Each side of a robot's head has a rocker that carries the jaw and swings it open by 15 degrees. Work from the pivot, a fixed 4 mm pin.

Behind: a second 4 mm pin, 50 mm from the pivot and level with it when the jaw is shut. It rises straight up by 13.4 mm to open the jaw, and pushes each rocker with up to 18 N.

In front: the jaw's lug, a flat face with pilots for two 2.9 mm tapping screws, 30 and 42 mm ahead of the pivot and 44 mm below it.

The rocker lies flat against the outside of the lug. The rear pin's end stands 6.7 mm out from the lug's face and must still engage fully. Left and right are needed in equal numbers, twenty pieces a year in all.

The rear pin moves in a straight line and the rocker in an arc, so their distance from the pivot grows from 50 to 50 / cos 15° = 51.8 mm. A round hole would jam. The rocker therefore has a slot there, 4.3 mm wide, in which the pin's centre can move from 50 to 52.1 mm.

The part is a flat plate, 5 mm thick, with a level rear arm and a leg that runs down and forward to the jaw's screws. Being flat, it fits either side, and the pin's end still stands 1.7 mm proud of it. It is printed in PA12, which runs on greased steel pins without bushes. The pivot hole is 4.3 mm.

The load is light: 18 N x 50 mm = 0.9 N m. Where the front leg is narrowest, about 16 mm, that gives 900 / (5 x 16² / 6) = 4 MPa.

The part in build123d (millimetres):

```python
"""Jaw hinge. A rocker, drawn with x to the rear and y up, and its pivot at (0, -22): the jaw on its front leg, the second pin in its rear slot"""

from math import acos, cos, radians, sin, tan
from build123d import *

CUT = Mode.SUBTRACT
PLAY = 0.3  # of a steel pin in a printed hole or slot that moves on it
CLEAR = {2: 2.4, 2.2: 2.6, 2.5: 2.9, 2.9: 3.3, 3: 3.4, 3.5: 4, 4: 4.5, 4.2: 4.8, 5: 5.5, 6: 6.6, 8: 9}
JAW_PIVOT = -22
JAW_LEVER = 50
JAW_RANGE = 15
JAW_PIN = 4
HINGE_T = 5
HINGE_SCREWS = [(-30, -66), (-42, -66)]


def outline(corners):
    """A face through corners (u, v) or (u, v, radius)."""
    at = [Vector(c[0], c[1]) for c in corners]
    ends, arcs = [], []
    for k, corner in enumerate(corners):
        r = corner[2] if len(corner) > 2 else 0
        a, b = ((at[i % len(at)] - at[k]).normalized() for i in (k - 1, k + 1))
        half = acos(a.dot(b)) / 2
        ends.append((at[k] + a * (r / tan(half)), at[k] + b * (r / tan(half))))
        arcs.append(r and Edge.make_three_point_arc(ends[k][0], at[k] + (a + b).normalized() * (r / sin(half) - r), ends[k][1]))
    edges = []
    for k, arc in enumerate(arcs):
        start, end = ends[k][1], ends[(k + 1) % len(at)][0]
        edges += [arc] * bool(arc) + ([Edge.make_line(start, end)] if (end - start).length > 1e-6 else [])
    face = Face(Wire(edges))
    return face if face.normal_at().Z > 0 else -face


def rounded(u, v, r=0):
    return [(u[0], v[0], r), (u[1], v[0], r), (u[1], v[1], r), (u[0], v[1], r)]


slot_end, r = JAW_LEVER / cos(radians(JAW_RANGE)) + 0.3, (JAW_PIN + PLAY) / 2
with BuildPart() as part:
    with BuildSketch():
        add(outline([(JAW_LEVER + 8, JAW_PIVOT - 6, 5), (JAW_LEVER + 8, JAW_PIVOT + 6, 5), (-8, JAW_PIVOT + 8, 10), (-48, -60, 6), (-48, -71, 4), (-24, -71, 4),
                     (-22, -54, 10), (2, JAW_PIVOT - 9, 10)]))
        add(outline(rounded((JAW_LEVER - r, slot_end + r), (JAW_PIVOT - r, JAW_PIVOT + r), r)), mode=CUT)
        with Locations((0, JAW_PIVOT)):
            Circle(r, mode=CUT)
        with Locations(HINGE_SCREWS):
            Circle(CLEAR[2.9] / 2, mode=CUT)
    extrude(amount=HINGE_T)

result = part.part
```
